- Frame of a robot's right hand, with four fingers and a thumb.
- Datum: wrist flange; x forward, y toward the thumb's side, z out of the hand's back.
- Wrist spigot: 45 mm across, from a plate's face at x = 6 to x = 14; three radial 2.2 mm screws at x = 10.5, at 5°, 175° and 270° from +y toward +z.
- Finger units: knuckles at x = 95, z = 3, y = ±9.75 and ±29.25. Each has an actuator 14 across and 42 long, ending at x = 79, its axis at z = −4, and a foot 9 wide with two M2.5 threads at x = 68 and 74.5, resting at z = −14.5.
- Thumb unit: the same, but 40 long; it lies across the hand at x = 28, z = −14, its front end at y = 12. The thumb swings out at the +y side.
- Circuit board on two screws at x = 69, y = ±19.5, underside at z = 4.5. A lid covers the back from z = 2.
- Wires to the board: the bus, four wires 2.9 mm across together, which comes through the spigot's middle and is tied down on its way; a lead from each actuator here, and one from a further actuator in the thumb itself, which comes in at the +y side.
- Loads: 7 Nm twist from the wrist, 150 N along each actuator.
- 10 a year, outdoors.

A thin shell round five actuators would twist as soon as the wrist pulls. So I leave the palm solid below z = 2 and cut into it only the room that the units need. It still weighs little in PA12, and sintering makes the crossing cavities without tools, which ten a year wouldn't repay.

Each finger's actuator lies in a 14.4 mm trough, open upward, so a finished finger drops in from the back. At a pitch of 19.5 mm that leaves ribs of 5.1 mm between the troughs. It is the floor below them, over 7 mm thick behind the feet, that carries most of the twist forward; the wells of the board's screws cut through two of the three ribs. Under the trough next to the thumb, the thumb's window cuts the floor away as far as x = 50, but there it is thicker under the other three. The feet sit in 9.6 mm slots on a 3 mm floor, and their screws come from the palm side through wells.

The thumb's actuator slides into a cross tunnel between the wrist socket and the finger troughs, from the +y side, where a window lets the thumb swing. Small shafts lead the thumb's wires up to the board.

The 45.5 mm socket takes the wrist spigot. Two posts carry the board.

CAD program (build123d, mm):

```python
"""Palm right. The hand's frame: solid from the cuff to the knuckles, with a trough for each finger's actuator and a tunnel for that of the thumb's swing."""

import math
from bisect import bisect
from itertools import accumulate
from build123d import *

PRINT_PLAY = 0.5
TIE_BRIDGE = 3.4
CUFF_D, CUFF_END, CUFF_SCREW_X, CUFF_SEAT = 45, 14, 10.5, 24.5
PALM_TIE = (32, -2.5)
PALM = ((6, -25, 25, -25, 25, (2, 2)), (14, -26, 26, -26, 25, (2, 2.1)), (28, -36, 36, -29, 22.5, (2.2, 3.2)), (44, -40.5, 40.5, -25.5, 19.5, (2.5, 3)),
        (62, -41.5, 41.5, -20.5, 17, (2.8, 4)), (76, -41, 41, -18.5, 15, (3.3, 6)), (84, -40, 40, -17.5, 13, (4, 6)))
PALM_SPLIT = 2
PALM_CUFF = 15.8
KNUCKLE_X = 95
KNUCKLE_Z = 3
FINGER_PITCH = 19.5
FINGER_YS = [FINGER_PITCH * k for k in (1.5, 0.5, -0.5, -1.5)]
SWING_AT = (28, 28, -7)
THUMB_WINDOW = ((-9.5, -40), (22, -40), (22, -2.5), (9.5, 6), (9.5, 15), (-9.5, 15))  # in the palm's side, from the swing's axis
FORK = 9.6
ROD_DROP = 7
BLOCK = (-16, -10)
FOOT_Z = -17.5
FOOT_END = -30
FOOT_SCREWS = (-27, -20.5)
FOOT_SEAT = -20.5
ACTUATOR_D = 14
ACTUATOR_LENGTHS = {"Actuator": 42, "Swing actuator": 40}
ACTUATOR_CAP = (11, 4)
TROUGH = ACTUATOR_D + 0.4
HAND_BOARD_Z = 4.5
HAND_POST_X = 69


def polar(r, degrees):
    return r * math.cos(math.radians(degrees)), r * math.sin(math.radians(degrees))


ALONG_X, ALONG_Z = Plane.YZ, Plane.XY  # sketches of (y, z) and (x, y)
ALONG_Y = Plane.XZ  # sketches of (x, z)


def level(plane, at):
    """The sketch plane at that coordinate along its axis."""
    return plane.offset(-at if plane is ALONG_Y else at)


def pull(sketch, plane, start, end, mode=Mode.ADD):
    """Extrudes a flat sketch between two coordinates along the plane's axis."""
    way = level(plane, end).origin - level(plane, start).origin
    return extrude(level(plane, start) * sketch, amount=way.length, dir=way.normalized(), mode=mode)


def posts(points, d, start, end, plane=ALONG_Z, mode=Mode.ADD):
    with BuildSketch() as rounds:
        with Locations(*points):
            Circle(d / 2)
    pull(rounds.sketch, plane, start, end, mode)


def holes(points, d, start, end, plane=ALONG_Z):
    posts(points, d, start, end, plane, Mode.SUBTRACT)


def bore(d, start, end, plane=ALONG_Z):
    holes([(0, 0)], d, start, end, plane)


def prism(points, start, end, plane=ALONG_Z, radius=0, mode=Mode.ADD):
    with BuildSketch() as outline:
        Polygon(*points, align=None)
        if radius:
            fillet(outline.vertices(), radius)
    pull(outline.sketch, plane, start, end, mode)


def block(xs, ys, zs, mode=Mode.ADD, radius=0, plane=ALONG_Z):
    prism([(xs[0], ys[0]), (xs[1], ys[0]), (xs[1], ys[1]), (xs[0], ys[1])], *zs, plane, radius, mode)


def pocket(xs, ys, zs, radius=0, plane=ALONG_Z):
    block(xs, ys, zs, Mode.SUBTRACT, radius, plane)


def section(x, y0, y1, z0, z1, above, below):
    """The outline across X at x, widest at z = 0. above, below: 2 is an ellipse, 6 nearly square."""
    y, half, edges = (y0 + y1) / 2, (y1 - y0) / 2, []
    for high, power in ((z1, above), (z0, below)):
        turns = [k * math.pi / 400 for k in range(401)]
        rise = [abs(math.sin(t)) ** (2 / power) if 0 < k < 400 else 0 for k, t in enumerate(turns)]
        fine = [(x, y + half * math.copysign(abs(math.cos(t)) ** (2 / power), math.cos(t)), high * r) for t, r in zip(turns, rise)]
        run = [0, *accumulate(math.dist(a, b) for a, b in zip(fine, fine[1:]))]
        spots = [(bisect(run, s := run[-1] * k / 12) - 1, s) for k in range(1, 12)]
        inner = [Vector(fine[i]) + (Vector(fine[i + 1]) - Vector(fine[i])) * ((s - run[i]) / (run[i + 1] - run[i])) for i, s in spots]
        ways = [Vector(0, 0, math.copysign(run[-1] / 12, way * high)) for way in (1, -1)]
        edges.append(Edge.make_spline([Vector(fine[0]), *inner, Vector(fine[-1])], ways, parameters=list(range(13)), scale=False))
    return Wire(edges)


def even(rows, count):
    """Rows at even steps, on curves that pass through the given ones and never overshoot them."""
    steps = [math.hypot(b[0] - a[0], max(abs(v - u) for u, v in zip(a[1:5], b[1:5]))) for a, b in zip(rows, rows[1:])]
    rates = [[(v - u) / h for u, v in zip(a, b)] for a, b, h in zip(rows, rows[1:], steps)]
    slopes = [rates[0], *([2 * p * q / (p + q) if p * q > 0 else 0 for p, q in zip(a, b)] for a, b in zip(rates, rates[1:])), rates[-1]]
    out = []
    for i in range(count):
        s, k = i * sum(steps) / (count - 1), 0
        while k < len(steps) - 1 and s > steps[k]:
            s, k = s - steps[k], k + 1
        t, h = s / steps[k], steps[k]
        out.append([(1 + 2 * t) * (1 - t) ** 2 * a + t * (1 - t) ** 2 * h * p + t * t * (3 - 2 * t) * b + t * t * (t - 1) * h * q
                    for a, b, p, q in zip(rows[k], rows[k + 1], slopes[k], slopes[k + 1])])
    return out


def body(rows, wall=0.0, at=Plane.XY, full=2):
    """A smooth solid along X through rows (x, y0, y1, z0, z1, fullness); with wall, the room inside it."""
    rows = [(*r[:5], *(r[5] if len(r) > 5 else (full, full))) for r in rows]
    near = [(rows[max(k - 1, 0)], rows[min(k + 1, len(rows) - 1)]) for k in range(len(rows))]
    rows = [(r[0], *(r[i] + wall * math.hypot(1, (b[i] - a[i]) / (b[0] - a[0])) * (1 if i % 2 else -1) for i in range(1, 5)), *r[5:]) for r, (a, b) in zip(rows, near)]
    return Solid.make_loft([at * section(*r) for r in even(rows, 3 * len(rows) - 4)])


def tie_bridge(x, z, up=1, plane=ALONG_Y):
    prism([(x + u, z + up * v) for u, v in ((-4, -1), (-2.4, -1), (-2.4, 1.8), (2.4, 1.8), (2.4, -1), (4, -1), (4, TIE_BRIDGE), (-4, TIE_BRIDGE))][::up], -2, 2, plane)


CUFF_SCREWS = [Plane((CUFF_SCREW_X, *polar(CUFF_SEAT, a)), x_dir=(1, 0, 0), z_dir=(0, *polar(1, a))) for a in (5, 175, 270)]
HAND_POSTS = [(HAND_POST_X, side * FINGER_PITCH) for side in (1, -1)]
HAND_SCREW_Z = -1

x, y, z = SWING_AT
feet = [(KNUCKLE_X + u, v) for v in FINGER_YS for u in FOOT_SCREWS]
thumb_feet = [(x, y + u) for u in FOOT_SCREWS]
nose, swing_nose = KNUCKLE_X + BLOCK[0], y + BLOCK[0]
tail, swing_tail = nose - ACTUATOR_LENGTHS["Actuator"] - PRINT_PLAY, swing_nose - ACTUATOR_LENGTHS["Swing actuator"] - PRINT_PLAY
with BuildPart() as palm:
    add(body(PALM))
    pocket((PALM_CUFF, KNUCKLE_X), (-50, 50), (PALM_SPLIT, 50))
    posts(HAND_POSTS, 5, PALM_SPLIT, HAND_BOARD_Z)
    bore(CUFF_D + PRINT_PLAY, 0, CUFF_END + 0.3, ALONG_X)
    with BuildSketch(ALONG_X.offset(tail)):
        with Locations(*[(v, KNUCKLE_Z) for v in FINGER_YS]):
            SlotCenterToCenter(2 * ROD_DROP, TROUGH, rotation=90)
    extrude(amount=nose + 0.3 - tail, mode=Mode.SUBTRACT)
    for v in FINGER_YS:
        pocket((KNUCKLE_X + FOOT_END - 0.2, KNUCKLE_X), (v - FORK / 2, v + FORK / 2), (KNUCKLE_Z + FOOT_Z, PALM_SPLIT))
    holes([(x, z - ROD_DROP)], TROUGH, swing_tail + ACTUATOR_CAP[1], y, ALONG_Y)
    holes([(x, z - ROD_DROP)], ACTUATOR_CAP[0] + 0.4, swing_tail, y, ALONG_Y)
    pocket((x - FORK / 2, x + FORK / 2), (y + FOOT_END - 0.2, y), (z + FOOT_Z, z - ROD_DROP))
    pocket((x - FORK / 2, x + FORK / 2), (swing_nose - 0.3, y), (z - ROD_DROP, z + 3.5))
    prism([(x + u, z + v) for u, v in THUMB_WINDOW], FINGER_PITCH - 1, 60, ALONG_Y, 3, Mode.SUBTRACT)
    pocket((tail, tail + 8), (FINGER_PITCH - 6, FINGER_PITCH + 6), (z - 2, PALM_SPLIT))  # way up for the thumb's lead
    pocket((x - 3.5, x + 3.5), (swing_tail, swing_tail + 7), (z - ROD_DROP, PALM_SPLIT), 1.5)  # and for the swing's
    pocket((-7, 7), (PALM_TIE[1], 9), (CUFF_END, tail + 7), 2, ALONG_X)  # way for the bus
    tie_bridge(*PALM_TIE)
    for points, seat in ((feet, KNUCKLE_Z + FOOT_SEAT), (thumb_feet, z + FOOT_SEAT)):
        holes(points, 2.9, seat, seat + 5)
        holes(points, 5.5, -50, seat)
    holes(HAND_POSTS, 2.5, -50, HAND_BOARD_Z)
    holes(HAND_POSTS, 4.6, -50, HAND_SCREW_Z)
    for u, v in HAND_POSTS:
        pocket((u - 2.4, u + 2.4), (v - 5, v + 5), (KNUCKLE_Z - ROD_DROP - 4, HAND_SCREW_Z))
    for seat in CUFF_SCREWS:
        bore(2.5, -4, 0, seat)
        bore(4.8, 0, 4, seat)

result = palm.part
```
